Shin and foot of a rolling toy robot form one hollow boot, in two halves that meet on the leg's middle plane. Design the outer half of the right boot. It carries the knee and houses a wheel drive.

Datum: the floor under the knee; x outward, y back, z up.

- Knee at z = 115: the thigh's knuckle is 29.8 mm wide and 26 mm across, and turns on an 8.8 mm bore.
- A 3 mm steel pin, 45 mm long, crosses at y = 11, z = 115. It is fast in the inner half.
- The drive's case has an ear over its axle at y = -33.2, with its top at z = 32.5. The leg's weight should rest there, not on the sole.
- Sole lips at y = -26 and 2 have their tops at z = 9.2.
- The sole fills an opening in the floor, 48 mm wide, from y = -61.6 to 24.5. At the heel two 12 mm rollers turn at y = 28.5, and reach 11.5 mm to each side.
- Cemented trim has 3 mm pegs that enter at the parting: at z = 77 and 95 in the shin's front, and at y = -55 in the toe's top.
- Two steel slugs, 12 by 30 mm, lie across the foot at (y, z) = (-54.2, 20.8) and (-23, 35.8).
- The inner half brings 2.6 mm tapping screws at (0, 115), (-19, 66), (-62, 13.3) and (22.4, 40). Its pillars meet this half's bosses at x = 9, 0, 4 and 13, in that order.
- Loads: 10 N of weight, and 20 N from a child.
- 100,000 a year.

One moulding from knee to toe saves an ankle joint that nothing asks for. It is ABS with 2 mm walls and draws straight outward, so every inner feature points across the leg.

The top screw boss does double duty: it swells to a journal of about 8.6 mm where the thigh's bore runs, and so the screw that closes the boot also makes the knee. The link pin's far end sits in a 3.1 mm bore, free, because the other half holds it.

A rib above the axle comes down on the case's ear, which takes the weight straight to the wheels. Two more ribs stop 0.15 to 0.2 mm above the sole's lips: they keep the sole down, but no weight rests on it.

For the slugs there are two collars of 12.2 mm bore that take the last 3 mm of each, with a rib behind as a stop. The slugs are trapped when the halves close, without glue.

The model, in CadQuery:

```python
"""Right boot outer. It is built as the left boot's half and mirrored at the end, so that outward is -x in the result, not +x as in the brief."""

import cadquery as cq
from math import atan2, cos, hypot, radians, tan

KNEE_Z = 115
ANKLE_Z = 46
WALL, THIN = 2, 1.5
DRAFT = 1  # of ribs, pillars and seats
LEAN = 0.035  # of the skins at their seams: 2 degrees
SEAM = 0.02  # each rim stops short of the parting, so that the screws draw the pillars tight
PILOT = 2.1
PILOT_DEPTH = 18
BOSS_D = 5.4
SHIN = [(51, -24, 15, 21, 21, 15, 12, 14, 8), (66, -26, 19, 26.5, 26.5, 17, 17, 16, 11), (84, -25, 23, 31, 31, 18, 23, 18, 14),
        (104, -20, 18, 24, 24, 18, 14, 16, 9)]
WELT = [(5, -68, 29, 32, 32, 25, 46, 24, 12), (9, -73, 31, 34.5, 34.5, 26, 50, 25, 13), (17, -75, 31.5, 35, 35, 26, 52, 25, 13)]
INSTEP = [(-72, 9, 21, 11, 11, 8, 3, 7, 5), (-66, 8, 27, 18, 18, 14, 3, 13, 9), (-55, 8, 32.5, 24, 24, 20, 3, 18, 14),
          (-23, 8, 47, 33, 33, 29, 3, 23, 28), (0, 8, 48, 32, 32, 28, 3, 24, 28), (22, 8, 46, 26, 26, 22, 3, 20, 26)]
HEEL = [(9.5, 0, 30, 33.4, 33.4, 26, 4, 24, 12), (26, 12, 30.5, 33.6, 33.6, 26, 3, 25, 9), (48, 14, 28.5, 32, 32, 25, 3, 24, 7), (69, 9, 20, 28, 28, 22, 3, 22, 4)]
X, Y, Z = cq.Vector(1, 0, 0), cq.Vector(0, 1, 0), cq.Vector(0, 0, 1)
SIDE, FRONT, TOP = cq.Plane.named("YZ"), cq.Plane.named("XZ"), cq.Plane.named("XY")  # heights on them run along +x, -y and +z
BOTH = (1, -1)
SECTIONS = 12  # steps of the loft between two rows of a skin


def taper(length, draft=DRAFT):
    """What a diameter loses over that length."""
    return 2 * abs(length) * tan(radians(draft))


def ring(at, way, *profile):
    """A closed profile of (diameter, height), revolved about the line from at along way."""
    side = cq.Vector(way.z, way.x, way.y)
    plane = cq.Plane(cq.Vector(at), side, side.cross(way))
    return cq.Workplane(plane).polyline([(d / 2, h) for d, h in profile]).close().revolve(360, (0, 0), (0, 1)).val()


def turned(at, way, *profile):
    return ring(at, way, (0, profile[0][1]), *profile, (0, profile[-1][1]))


def peg(at, way, d, length, draft=DRAFT):
    """A round feature that narrows by its draft; a negative draft widens it."""
    return turned(at, way, (d, 0), (d - 2 * length * tan(radians(draft)), length))


def outline(corners, inset=0, height=0):
    """A closed line through corners (u, v) or (u, v, radius), set in by inset."""
    points = [cq.Vector(c[0], c[1], height) for c in corners]
    hand = 1 if sum(a.cross(b).z for a, b in zip(points, points[1:] + points[:1])) > 0 else -1
    bends = []
    for k, p in enumerate(points):
        come, go = (p - points[k - 1]).normalized(), (points[(k + 1) % len(points)] - p).normalized()
        turn = atan2(come.cross(go).z, come.dot(go))
        p = p + Z.cross(come + go) * (hand * inset / (1 + come.dot(go)))
        if len(corners[k]) > 2 and corners[k][2]:
            r = max(corners[k][2] - inset * hand * (1 if turn > 0 else -1), 0.2)
            run = r * tan(abs(turn) / 2)
            bends.append((p - come * run, p + (go - come).normalized() * (r / cos(turn / 2) - r), p + go * run))
        else:
            bends.append((p,))
    edges = []
    for bend, following in zip(bends, bends[1:] + bends[:1]):
        if len(bend) > 1:
            edges.append(cq.Edge.makeThreePointArc(*bend))
        edges.append(cq.Edge.makeLine(bend[-1], following[0]))
    return cq.Wire.assembleEdges(edges)


def stepped(plane, corners, *levels):
    """A loft of one outline through levels of (height, inset)."""
    return cq.Solid.makeLoft([outline(corners, inset, h) for h, inset in levels], True).moved(plane.location)


def prism(plane, corners, start, end, draft=DRAFT, inset=0):
    """An outline extruded from start to end, narrowing by its draft."""
    return stepped(plane, corners, (start, inset), (end, inset + abs(end - start) * tan(radians(draft))))


def spindle(plane, corners, low, high, draft=DRAFT, inset=0):
    """An outline extruded both ways from the parting, with draft toward each end."""
    return stepped(plane, corners, (low, inset + taper(low, draft) / 2), (0, inset), (high, inset + taper(high, draft) / 2))


def oblong(u0, u1, v0, v1, r=0):
    return [(u0, v0, r), (u1, v0, r), (u1, v1, r), (u0, v1, r)]


def paired(half):
    """An outline from its right half."""
    return half + [(-c[0], *c[1:]) for c in half[::-1] if c[0]]


def boss(at):
    """The pillar that a screw taps into, cored toward the wall."""
    length, mouth = 30, PILOT + 0.05
    return ring(at, X, (0, length), (0, PILOT_DEPTH), (mouth - taper(PILOT_DEPTH), PILOT_DEPTH), (mouth, 0.3), (PILOT + 0.5, 0),
                (BOSS_D - 0.5, 0), (BOSS_D, 0.3), (BOSS_D + taper(length), length))


def joined(solids):
    body = cq.Workplane(obj=solids[0])
    for solid in solids[1:]:
        body = body.union(solid)
    return body


def faceted(row, sag, crown, bulge):
    """Half a section for each side of the seam: a flat, a bevel, a crowned flank, a bevel and a flat. Every second point is an arc's handle."""
    place, v0, v1, low, high, flat0, bevel0, flat1, bevel1 = row
    sides = []
    for way, depth in ((1, high), (-1, low)):
        share = depth / ((low + high) / 2)
        f0, f1, w = flat0 * share, flat1 * share, depth - crown
        swell = lambda a, b: ((a[0] + b[0]) / 2 + bulge * (b[1] - a[1]), (a[1] + b[1]) / 2 - bulge * (b[0] - a[0]))
        a, b, c, d = (f0, v0 + sag[0]), (w, v0 + bevel0), (w, v1 - bevel1), (f1, v1 - sag[1])
        points = [(0, v0), (0.6 * f0, v0 + 0.6 * f0 * LEAN), a, swell(a, b), b, (w + 2 * crown, (b[1] + c[1]) / 2), c, swell(c, d), d,
                  (0.6 * f1, v1 - 0.6 * f1 * LEAN), (0, v1)]
        sides.append([cq.Vector(way * u, v, place) for u, v in points])
    return sides[0][:-1] + sides[1][:0:-1]


def eased(rows, creases):
    """The rows with two handle rows between each pair, on curves that never overshoot and that break at the creases."""
    steps = [hypot(b[0] - a[0], max(abs(q - p) for p, q in zip(a[1:5], b[1:5]))) for a, b in zip(rows, rows[1:])]
    rates = [[(q - p) / h for p, q in zip(a, b)] for a, b, h in zip(rows, rows[1:], steps)]

    def slope(k, span):
        if k in (0, len(rows) - 1) or rows[k][0] in creases:
            other = 2 * span + 1 - k
            return rates[span] if other in (0, len(rows) - 1) or rows[other][0] in creases else [1.5 * r - s / 2 for r, s in zip(rates[span], slope(other, span))]
        return [(p + q) / 2 if i == 0 else 2 * p * q / (p + q) if p * q > 0 else 0 for i, (p, q) in enumerate(zip(rates[k - 1], rates[k]))]

    out = [rows[0]]
    for k, h in enumerate(steps):
        out += [[v + s * h / 3 for v, s in zip(rows[k], slope(k, k))], [v - s * h / 3 for v, s in zip(rows[k + 1], slope(k + 1, k))], rows[k + 1]]
    return out


def arcs(row):
    """The edges of a closed row, in which every second point is a handle."""
    return [cq.Edge.makeBezier(row[j:j + 3]) for j in range(0, len(row) - 1, 2)]


def band(net):
    """The faces all round from the first to the last of four rows; the two between are handles."""
    sections = []
    for k in range(SECTIONS + 1):
        t = k / SECTIONS
        blend = ((1 - t) ** 3, 3 * t * (1 - t) ** 2, 3 * t**2 * (1 - t), t**3)
        row = [sum((p * b for p, b in zip(column, blend)), cq.Vector()) for column in zip(*net)]
        sections.append(cq.Wire.assembleEdges(arcs(row)))
    return [face for face in cq.Solid.makeLoft(sections).Faces() if face.geomType() != "PLANE"]


def skin(rows, wall=0, axes="xyz", creases=(), ends=(LEAN, LEAN), **shape):
    """A solid lofted through the rows, less wall all round. axes: those of the pull, the seam and the loft.
    ends: how each end falls away from the seam."""
    net = [faceted(r, **shape) for r in eased(rows, creases)]
    n, m = len(net), len(net[0])
    for i in range(3):
        net[i] = [p + Z * (abs(p.x) * ends[0] * (1 - i / 3)) for p in net[i]]
        net[-1 - i] = [p - Z * (abs(p.x) * ends[1] * (1 - i / 3)) for p in net[-1 - i]]

    def set_in(i, j):
        p, normals = net[i][j], []
        for di in (d for d in BOTH if 0 <= i + d < n):
            normals += [((net[i + di][j] - p).cross(net[i][(j + dj) % m] - p) * (di * dj)).normalized() for dj in BOTH]
        end = 0 if i == 0 else 1 if i == n - 1 else None
        if end is not None:
            hand = 1 if p.x > 0 else -1 if p.x < 0 else 0
            normals += [cq.Vector(-ends[end] * hand, 0, 1 - 2 * end).normalized()] * 2
        total = sum(normals, cq.Vector())
        a, b, c = (sum((v * v.dot(e) for v in normals), e * 0.02) for e in (X, Y, Z))
        aim = (total + total.normalized() * 0.02) * wall
        q = p + cq.Vector(aim.dot(b.cross(c)), aim.dot(c.cross(a)), aim.dot(a.cross(b))) * (1 / a.dot(b.cross(c)))
        u = 0 if j in (0, m // 2) else q.x
        return cq.Vector(u, q.y, q.z if end is None else rows[-end][0] + (1 - 2 * end) * (wall * hypot(1, ends[end]) + abs(u) * ends[end]))

    if wall:
        net = [[set_in(i, j) for j in range(m)] for i in range(n)]
    net = [[cq.Vector(*((p.x, p.y, p.z)[axes.index(e)] for e in "xyz")) for p in row + row[:1]] for row in net]
    faces = [face for i in range(0, n - 1, 3) for face in band(net[i:i + 4])]
    for row in (net[0], net[-1]):
        edges = arcs(row)
        ridge, half = cq.Edge.makeLine(row[0], row[m // 2]), len(edges) // 2
        faces += [cq.Face.makeFromWires(cq.Wire.assembleEdges([*part, ridge])) for part in (edges[:half], edges[half:])]
    return cq.Solid.makeSolid(cq.Shell.makeShell(faces).Shells()[0]).fix()


def shin_skin(wall=0):
    return skin(SHIN, wall, creases=(84,), sag=(5, 3), crown=0.4, bulge=0.03)


def instep_skin(wall=0):
    return skin(INSTEP, wall, "xzy", (-23,), (0.1, LEAN), sag=(1.2, 3), crown=0.1, bulge=0.03)


def welt_skin(wall=0):
    return skin(WELT, wall, creases=(9,), ends=(0.02, LEAN), sag=(17, 2), crown=0.5, bulge=0.03)


def heel_skin(wall=0):
    return skin(HEEL, wall, creases=(26, 48), sag=(1.2, 1.5), crown=0, bulge=0.03)


PIVOT_D = 8.6


def hub(at, d, face, start, end, wall=0):
    """A joint's barrel across the limb: d wide at the seam, and bevelled from start down to a face at end."""
    rim, cap = d - 2 * wall, face - 1.2 * wall
    bend, reach = start - 0.4 * wall, end - wall
    return turned(at, X, (cap, -reach), (rim - taper(bend, 1.5), -bend), (rim, 0), (rim - taper(bend, 1.5), bend), (cap, reach))


def hub_groove(at, d, end):
    return ring(at, X, (d - 2.6, end + 0.1), (d - 2.2, end - 0.5), (d - 0.4, end - 0.5), (d, end + 0.1))


def pivot_boss(at, shoulder):
    """A screw boss that swells to a journal as wide as the pillar opposite."""
    return [boss(at), ring(at, X, (4.5, shoulder), (PIVOT_D - 0.8, shoulder), (PIVOT_D - 0.1, shoulder + 0.4), (PIVOT_D + 0.5, shoulder + 18), (4.5, shoulder + 18))]


LINK_PIN_D = 3
KNEE_PIN_L = 45
LINK_BACK = 11
PIVOT_PLAY = 0.1
KNEE_HALF = 15
SHIN_PEGS = (77, 95)
TOE_PEGS = (-55,)
TRIM_PEG = 3
KNEE, ANKLE = (0, 0, KNEE_Z), (0, 1, ANKLE_Z)
BOOT_SCREWS = [(9, 0, KNEE_Z), (0, -19, 66), (4, -62, 13.3), (13, 22.4, 40)]
SOLE = paired([(0, -61.6), (12.5, -61.3, 3), (24, -47.5, 4), (24, 24, 3), (0, 24.5)])
LIP_Z = 7.7
SOLE_LIPS = (-26, 2)
AXLE_Y = -33.2
WHEEL_D = 30
ROLLER_Y = 28.5
ROLLER_D = 12
ROLLER_W = 6
ROLLER_X = 5.5
WEIGHT_D, WEIGHT_L, WEIGHTS = 12, 30, [(-54.2, 20.8, -15), (-23, 35.8, -115)]  # y, z, and the way that the socket opens
HEEL_STRAP = [(-6, 19.5, 1), (14.5, 19.5, 3), (20.5, 29, 4), (22, 49, 6), (15.5, 66, 1), (12.5, 66, 1), (17.5, 48.5, 4), (16, 30, 3), (12, 23.5, 2), (-4, 23.5, 1)]


def boot_forms(wall):
    neck = spindle(SIDE, oblong(-21, 12, 40, 58, 3), wall - 16, 16 - wall, inset=wall)
    return [welt_skin(wall), instep_skin(wall), heel_skin(wall), neck, shin_skin(wall), hub(ANKLE, 31, 22, 24, 32.8, wall), hub(KNEE, 27.6, 22, 24, 28.5, wall)]


def heel_strap():
    """A raised band down the heel's flank, which turns forward over the welt."""
    flank = [(27, 17), (34.4, 17), (34.9, 27), (33.4, 48), (29.4, 67), (26.9, 67)]
    return prism(SIDE, HEEL_STRAP, 26, 36, 2, -0.2).intersect(prism(FRONT, flank, -30, 10, 0))


def boot_body():
    boot = joined([*boot_forms(0), heel_strap()])
    return boot.cut(hub_groove(ANKLE, 18.5, 32.8)).cut(hub_groove(KNEE, 18.5, 28.5))


def boot_room():
    swing = [(-15, KNEE_Z + 20), (-15, 101), (-11, 97), (23, 97), (23, KNEE_Z + 20)]
    arch = [(ROLLER_Y - 7, 3), (ROLLER_Y - 7, ROLLER_D + 1, 5), (ROLLER_Y + 7, ROLLER_D + 1), (ROLLER_Y + 7, 3)]  # over the heel's rollers
    return joined([
        *boot_forms(WALL),
        spindle(SIDE, swing, -KNEE_HALF - 0.3, KNEE_HALF + 0.3),
        spindle(SIDE, [(5, 43), (20, 43), (20, 63), (14, 63), (5, 56)], -14, 14),
        prism(TOP, SOLE, 3, 8.5, 0, -0.2),
        spindle(SIDE, arch, -ROLLER_X - ROLLER_W - 0.8, ROLLER_X + ROLLER_W + 0.8),
        *[peg((0, -30, z), Y, TRIM_PEG + 0.2, 12, 0) for z in SHIN_PEGS],
        *[peg((0, y, 25), Z, TRIM_PEG + 0.2, 10, 0) for y in TOE_PEGS],
    ])


def weight_socket(y, z, opening):
    """A collar for the slug's end, open toward the gearcase, with a rib for it to stop on."""
    bore, start = WEIGHT_D + 0.2, WEIGHT_L / 2 - 3
    collar = ring((0, 0, 0), X, (bore + 0.1, start), (bore + 2.4, start), (bore + 2.9, 34), (bore - 0.4, 34))
    gap, rib = prism(SIDE, oblong(3, 10, -4, 4), start - 1, 35, 0.55), prism(SIDE, oblong(-1, 1, -6.6, 6.6), 34, WEIGHT_L / 2 + 0.1, 0.55)
    return [part.rotate(cq.Vector(), X, opening).translate(cq.Vector(0, y, z)) for part in (collar.cut(gap), rib)]


EAR_TOP = 17.5


def boot_inside():
    ear = WHEEL_D / 2 + EAR_TOP
    inside = boot_room().union(cq.Workplane("XY").box(100, 400, 400).translate((SEAM - 50, 0, 0)))
    for pillar in pivot_boss(BOOT_SCREWS[0], 1.2) + [boss(p) for p in BOOT_SCREWS[1:]]:
        inside = inside.cut(pillar)
    inside = inside.cut(prism(SIDE, oblong(AXLE_Y - 1.4, AXLE_Y + 0.6, ear - 0.28, 46), 36, SEAM, 0.55))  # it stands on the ear over the axle
    inside = inside.cut(peg((KNEE_HALF + 0.4, LINK_BACK, KNEE_Z), X, 5.2, 12, -DRAFT))
    bore = LINK_PIN_D + PIVOT_PLAY
    inside = inside.union(turned((0, LINK_BACK, KNEE_Z), X, (3.6, 0), (3.6, KNEE_HALF + 0.4), (bore, KNEE_HALF + 0.8), (bore, KNEE_PIN_L / 2 + 0.2)))
    for y in SOLE_LIPS:
        inside = inside.cut(prism(SIDE, oblong(y - 5, y + 5, LIP_Z + THIN, LIP_Z + 3.3), 36, 24.5))  # they stop just above the sole's lips
    for place in WEIGHTS:
        for part in weight_socket(*place):
            inside = inside.cut(part)
    return inside


def make_left_boot_outer():
    return boot_body().cut(boot_inside())


piece = make_left_boot_outer()

result = piece.mirror("YZ")
```
